To start a kettle, the user presses a lever that sticks out at the foot of the handle. It fits on the trip arm of a bought 230 V control. From the arm's pivot, outward along the arm: a solid square runs from 9 to 19 mm, narrowing evenly from 4.4 to 4.2 mm, with a cross hole for a 2.2 mm tapping screw at 14 mm. A steam nozzle beside the arm leaves 3.9 mm from the centreline on one side, and a window's edge 4.5 mm on the other. The handle's outer face is at 35 mm, with an opening 22.2 mm wide and 13.6 mm high centred 0.3 mm above the pivot. The arm swings from 2.5 degrees below level to 3.5 above, under a finger's push of up to 10 N about 52 mm out, in warm steam; 200,000 a year.

It sits on a mains control in steam, so I choose flame-retardant PBT with 30% glass, which keeps its size when wet.

The shape is a narrow stem that widens to a paddle. The stem is 6.9 mm wide, which leaves 0.45 mm to the nozzle. Its 4.5 mm socket slides over the square, and one screw from below holds it. The paddle is 21 mm wide and 7.5 mm high, 0.6 mm clear of the opening at each side, and ends 62.5 mm from the pivot, so the tip travels 6.5 mm. A raised ring marks where to press.

A solid paddle would sink, so it is hollow from below with a 2 mm top, and the stem's walls run on into it as two ribs. With 10 N at the ring, the hollowed stem sees 315 N mm, about 9 MPa, which is little for this material. The core forms the hollows and one slide the socket; the gate is at the hidden end.

CAD program (OpenSCAD, mm):

```openscad
// Lever.

$fn = 96;

WALL = 2;
PLAY = 0.2;
DRAFT = 0.6;  // on stem, ribs and pockets
PADDLE_DRAFT = 1;
SMALL_CLEAR = 2.5;
BLADE = 4.4;
LEVER_L = 62.5;
LEVER_W = 21;
LEVER_H = 7.5;
// from the pivot
LEVER_ROOT = 33.5;
SOCKET = [9, 19];
SOCKET_W = BLADE + 0.1;
LEVER_SCREW_X = 14;

low = -LEVER_H / 2;
root = LEVER_ROOT;
eps = 0.01;

// Points of a fillet f, centred at height z, on a drafted wall that starts at radius r.
function fillet_arc(r, z, f, from, to) = [
    for (i = [0 : (f > 0 ? 16 : 0)])
        let (a = from + (to - from) * i / 16)
        [r - z * tan(PADDLE_DRAFT) - f / cos(PADDLE_DRAFT) + f * cos(a), z + f * sin(a)]
];

// A drafted round post, filleted at its top and bottom edges.
module post(r, height, top, bottom) {
    rotate_extrude()
        polygon(concat(
            [[0, 0]],
            fillet_arc(r, bottom, bottom, -90, PADDLE_DRAFT),
            fillet_arc(r, height - top, top, PADDLE_DRAFT, 90),
            [[0, height]]
        ));
}

// The paddle, rounded more at the tip than at the root.
module paddle(height, inset = 0, top = 0, bottom = 0) {
    hull()
        for (side = [-1, 1]) {
            translate([root + 2, side * (LEVER_W / 2 - 2), 0])
                post(2 - inset, height, top, bottom);
            translate([LEVER_L - 8, side * (LEVER_W / 2 - 8), 0])
                post(8 - inset, height, top, bottom);
        }
}

// An oblong rib or pocket that narrows by the draft from root to tip.
module rib(x, y, depth) {
    inset = 2 * depth * tan(DRAFT);
    linear_extrude(height = depth, scale = [(x - inset) / x, (y - inset) / y])
        square([x, y], center = true);
}

module finger_ring() {
    translate([LEVER_L - 10, 0, -low])
        rotate_extrude()
            polygon([[3, -eps], [4.3, -eps], [4.3, 0], [4.1, 0.6], [3.2, 0.6], [3, 0]]);
}

module body() {
    difference() {
        union() {
            translate([0, 0, low])
                paddle(LEVER_H, top = 1.5, bottom = 0.8);
            finger_ring();
        }
        // hollow
        translate([0, 0, low - eps])
            paddle(LEVER_H - WALL + eps, inset = 1.7);
    }
}

// stem with its socket for the trip arm
module stem() {
    difference() {
        translate([SOCKET[0] + 12.8, 0, low])
            rib(25.6, 6.9, 3.6 - low);
        translate([SOCKET[1] + 8, 0, low - eps])
            rib(12, 3.5, 1.8 - low + eps);
    }
}

// the stem's walls run on as ribs
module ribs() {
    for (y = [-2.6, 2.6])
        translate([(root + LEVER_L) / 2, y, WALL])
            mirror([0, 0, 1])
                rib(LEVER_L - root - WALL, 1.4, WALL - (low + PLAY));
}

module socket() {
    translate([SOCKET[0], 0, 0])
        rotate([90, 0, 90])
            rib(SOCKET_W, SOCKET_W, SOCKET[1] - SOCKET[0]);
}

module screw() {
    translate([LEVER_SCREW_X, 0, 0])
        cylinder(d = SMALL_CLEAR, h = 2 * LEVER_H, center = true);
}

difference() {
    union() {
        body();
        stem();
        ribs();
    }
    socket();
    screw();
}
```
